This hollow shaft joins a robot's arm to its ring motor and turns without end, with 10 N m peak torque, 16 N m of tilt and, against the tilt, a belt's pull of 300 N at z = 76.5. On its axis, with z = 0 at the rotor's lower face, sit: the rotor, 84 bore and 24 high, bonded; two 55 x 72 x 9 bearings inside, at z = 3 to 12 and 43 to 52, clamped from below by a ring with six M3 screws on a 78 mm circle; a glass scale, 96 bore, 120 outside and 2 thick, lower face at z = 40; and the arm at z = 60, with a 72 mm bore, eight M4 screws on an 84 mm circle from 22.5° and a 4 mm dowel at 180°. A fixed ring of 112 bore reaches z = 34 outside; on it, up to z = 50, stands the scale's fixed read head, which comes within 54 mm of the axis. A fixed 60 mm cap reaches z = 56 inside. Heating may reach 50 K; the stator leaves 0.7 mm round the rotor. 300 a year.

With only 0.7 mm round the rotor, rotor and bearings must share one axis. I turn the spindle from 303 tube and cut both seats in one chucking. Steel also grows less away from the bearings than aluminium would.

The 72 mm bore takes both bearings up to a lip at z = 52. The lip's 65 mm opening touches only the outer ring and clears the fixed cap by 2.5 mm. The bearings' centres are 40 mm apart, so 16 N m alone puts 400 N on each, and the belt alone 300 × 69 / 40 = 520 N on the upper one.

The rotor's seat is 0.05 mm under its bore, for adhesive. The scale's flange starts at z = 36, 2 mm above the fixed ring. The glass lies on a narrow land, with 0.5 mm for silicone beside it, and its pilot has 0.08 mm of play; steel outgrows glass by about 0.04 mm over 50 K.

A 3 mm pilot centres the arm and the dowel clocks it. The M3 threads below have only 1.5 mm of wall on either side.

CAD program (CadQuery, mm):

```python
"""Outer spindle."""

import math
import cadquery as cq

ARM_Z = 620
EDGE = 0.4
WEB_Z = 542.5
ROTOR_BORE = 84
ROTOR_H = 24
SCALE_BORE = 96
SCALE_FROM_WEB = 57.5
SCALE_FLANGE_D = 104
SCALE_FLANGE_T = 4
SCALE_NECK, SCALE_LAND, SCALE_GLUE = 95, 98, 0.5  # the glass lies on a land, and silicone under its face holds it
SCALE_PILOT, SCALE_PILOT_L = SCALE_BORE - 0.08, 1.5  # centres the glass, and leaves the spindle room to grow by 50 K
OUTER_BEARING = (55, 72, 9)
OUTER_LIP_D = 65
SUPPORT_TOP = 612
SPINDLE_Z = 560
SPINDLE_BOLT_R = 42
SPINDLE_RING_R = 39
PRESS, SLIP, BOND = 0.02, 0.03, 0.05  # on the diameter: interference, a pilot's play, and the gap for adhesive
THREAD_PITCH = {3: 0.5, 4: 0.7}
DRILL_POINT = 140


def polar(r, angle):
    return r * math.cos(math.radians(angle)), r * math.sin(math.radians(angle))


def circle_of(r, count, start=0):
    return [polar(r, start + 360 * k / count) for k in range(count)]


def spun(points):
    """The solid that an outline of (radius, z) sweeps about Z."""
    return cq.Workplane("XZ").polyline(points).close().revolve(360, (0, 0, 0), (0, 1, 0))


def drilled(d, depth, steps=()):
    """The cutter of a blind hole, with its mouth at the origin and its z out of the metal."""
    r = d / 2
    point = r / math.tan(math.radians(DRILL_POINT / 2))
    mouth, *steps = steps or [(r, 0)]
    return spun([(0, 0.2), (mouth[0], 0.2), mouth, *steps, (r, -depth), (0, -depth - point)])


def tapped(m, depth):
    pitch = THREAD_PITCH[m]
    d = round((m - pitch) * 20) / 20
    return drilled(d, depth + 3 * pitch, [(m / 2, 0), (m / 2, -depth), (d / 2, -depth)])


def half_section(profile, edge=EDGE):
    """A turned piece's half section from its corners (diameter, z), counterclockwise. Outer corners are chamfered by
    edge, or by a third number."""
    points = [cq.Vector(p[0] / 2, p[1]) for p in profile]
    outline = []
    for k, corner in enumerate(profile):
        here = points[k]
        back = (points[k - 1] - here).normalized()
        ahead = (points[(k + 1) % len(points)] - here).normalized()
        outer = ahead.cross(back).z > 0
        size = corner[2] if len(corner) > 2 else edge * outer
        outline += [here + back * size, here + ahead * size] if size else [here]
    return [(p.x, p.y) for p in outline]


def scale_seat(z, up):
    """From a flange's rim over the land and the pilot of the glass, which lies at z on its upper (1) or lower (-1) side, to the neck beyond."""
    end, lead_in = z + up * SCALE_PILOT_L, 0.8
    return [(SCALE_FLANGE_D, z - up * SCALE_GLUE), (SCALE_LAND, z - up * SCALE_GLUE), (SCALE_LAND, z, 0), (SCALE_PILOT, z), (SCALE_PILOT, end, 0), (SCALE_NECK, end + up * lead_in)]


OUTER_H, OUTER_LIP, OUTER_SCALE, SPINDLE_PILOT = ARM_Z - SPINDLE_Z, SUPPORT_TOP - SPINDLE_Z, WEB_Z + SCALE_FROM_WEB - SPINDLE_Z, 72
OUTER_TOP, OUTER_FLANGE = OUTER_H + 3, OUTER_SCALE - SCALE_FLANGE_T
OUTER_SPINDLE = [
    (OUTER_BEARING[1], 0), (ROTOR_BORE - BOND, 0), (ROTOR_BORE - BOND, ROTOR_H), (SCALE_BORE, ROTOR_H), (SCALE_BORE, OUTER_FLANGE),
    (SCALE_FLANGE_D, OUTER_FLANGE), *scale_seat(OUTER_SCALE, 1), (SCALE_NECK, OUTER_H),
    (SPINDLE_PILOT - SLIP, OUTER_H), (SPINDLE_PILOT - SLIP, OUTER_TOP), (OUTER_LIP_D, OUTER_TOP), (OUTER_LIP_D, OUTER_LIP), (OUTER_BEARING[1], OUTER_LIP),
]
ARM_BOLTS, ARM_DOWEL = circle_of(SPINDLE_BOLT_R, 8, 22.5), [polar(SPINDLE_BOLT_R, 180)]

top = cq.Workplane("XY", origin=(0, 0, OUTER_H))
underside = cq.Workplane(cq.Plane((0, 0, 0), (1, 0, 0), (0, 0, -1)))

arm_screw = tapped(4, 9).val()
arm_dowel = drilled(4 - PRESS, 6).val()
ring_screw = tapped(3, 7).val()

result = (
    spun(half_section(OUTER_SPINDLE))
    .cut(top.pushPoints(ARM_BOLTS).eachpoint(lambda loc: arm_screw.moved(loc), True))
    .cut(top.pushPoints(ARM_DOWEL).eachpoint(lambda loc: arm_dowel.moved(loc), True))
    .cut(underside.pushPoints(circle_of(SPINDLE_RING_R, 6)).eachpoint(lambda loc: ring_screw.moved(loc), True))
)
```
